Two columns at the back of a delivery robot's goods bay hold the upper plate above the lower one. Please design the column, taking its foot on the lower plate as datum.

The plates' facing sides are 438 mm apart, and each has a 6.6 mm hole on the column's axis for an M6 x 20 screw; the plates are 3 mm thick. The plastic bay liner's back wall touches the column 10 mm ahead of its axis. A steel bracing plate will lie against the column's rear side, wherever that ends up. M4 screws pass from inside the liner through column and plate at heights of 78 and 358 mm.

When someone leans on the robot's top with 250 N, about 100 N comes down each rear column. Indoor use; 4,000 pieces a year.

The load is small: 100 N on about 185 mm² of metal is under 1 MPa. What matters is a true length and square ends, because these columns set the distance between the plates.

Standard 20 x 20 mm slotted profile in 6063-T6 suits this. It is sawn to 438 mm and anodised, with no tool to pay for. Its side puts the front face 10 mm ahead of the axis, as the liner needs, and gives the bracing plate a flat seat behind.

The profile's 5 mm centre port is already the core for M6, so both ends are only tapped, 22 mm deep, which is more than the 17 mm the screws reach in. Two 4.5 mm holes at 78 and 358 mm go right through from front to back, so one screw clamps liner, column and plate together. They also stop the column from turning while its end screws are tightened.

The part in FreeCAD (millimetres):

```python
"""Rear upright."""

import FreeCAD as App
import Part
from FreeCAD import Vector

PLATE_T = 3
BASE_T = 5
BASE_Z = 65
POST_LENGTH = 108
UPRIGHT_SIDE = 20
UPRIGHT_LENGTH = 438
BASE_TOP = BASE_Z + BASE_T
DECK_Z = BASE_TOP + POST_LENGTH
DECK_TOP = DECK_Z + PLATE_T
FLOOR_Z = DECK_TOP + POST_LENGTH
FLOOR_TOP = FLOOR_Z + PLATE_T
CLEAR = {3: 3.4, 4: 4.5, 5: 5.5, 6: 6.6}  # clearance holes to ISO 273


def both(x, *rest):
    """A place and its mirror image across the middle."""
    return [(x, *rest), (-x, *rest)]


REAR_UPRIGHTS = both(100, 165)
LINER_SCREWS = [(x, z) for z in (370, 650) for x, _ in REAR_UPRIGHTS]
BACK = Vector(0, 1, 0)

THREAD_DEPTH = 22
SLOT_SIDE = [(9.2, -10), (10, -9.2), (10, -3), (8.2, -3), (8.2, -5.5), (6.7, -5.5), (4.2, -3), (4.2, 3), (6.7, 5.5), (8.2, 5.5), (8.2, 3), (10, 3)]
UPRIGHT_SECTION = [point for x, y, u, v in ((1, 0, 0, 1), (0, -1, 1, 0), (-1, 0, 0, -1), (0, 1, -1, 0))
                   for point in [Vector(x * a + y * b, u * a + v * b, 0) for a, b in SLOT_SIDE]]
cross_holes = [z - FLOOR_TOP for _, z in LINER_SCREWS[::2]]

section = Part.Face(Part.makePolygon(UPRIGHT_SECTION + UPRIGHT_SECTION[:1]))
bar = section.extrude(Vector(0, 0, UPRIGHT_LENGTH))
bar = bar.cut(Part.makeCylinder(2.5, UPRIGHT_LENGTH))
for z in (0, UPRIGHT_LENGTH - THREAD_DEPTH):
    bar = bar.cut(Part.makeCylinder(3, THREAD_DEPTH, Vector(0, 0, z)))
for z in cross_holes:
    bar = bar.cut(Part.makeCylinder(CLEAR[4] / 2, 2 * UPRIGHT_SIDE, Vector(0, -UPRIGHT_SIDE, z), BACK))

result = bar
Part.show(result)
```
